The robot's head is a bought motorcycle helmet of 0.77 kg, held by three M5 button-head screws: one at each side and one at the back. Each screw passes through the plastic shell and the foam liner into a nut on a metal bracket inside. From the bracket's outer face to the seat under the screw's head is 40 mm, and most of that is soft foam. The head is 9.5 mm across and must still hold the shell.

We want to tighten the screws properly, to about 2 kN, without crushing the foam or pulling the shell in. We drill the helmet ourselves, so the hole's size is open. Three are needed for the one robot we build this year.

Foam cannot carry a screw's clamping force, so a tube round each screw takes it straight to the bracket. It is 40 mm long, the full distance from bracket to screw head.

The diameter is a compromise under the 9.5 mm head. An 8 mm tube in an 8.1 mm hole leaves the head 0.7 mm of overlap all round to hold the shell, which is enough for a helmet this light. The 6 mm bore passes the M5 screw with room for a slightly crooked hole. That room, 0.5 mm all round, comes off the overlap: with the tube pushed fully aside and the hole's 0.05 mm of play, the head covers 0.15 mm of shell on one side and 1.25 mm on the other. It still holds, as a 9.5 mm head cannot slip through an 8.1 mm hole. The 1 mm wall has 22 mm² of section, so 2 kN gives 91 MPa, well within 6061-T6.

That is a stock tube size. The part is simply sawn to length and tumbled to take off the burrs.

The model, in CadQuery:

```python
"""Helmet spacer."""

import cadquery as cq

HELMET_SPACER_D = 8
HELMET_SPACER_WALL = 1

HELMET_GRIP = 40  # from the bracket's outer face to the seat of a screw's head


def make_helmet_spacer():
    """It takes the screw's pull off the foam."""
    return (
        cq.Workplane("XY")
        .circle(HELMET_SPACER_D / 2)
        .circle(HELMET_SPACER_D / 2 - HELMET_SPACER_WALL)
        .extrude(HELMET_GRIP)
    )


result = make_helmet_spacer()
```
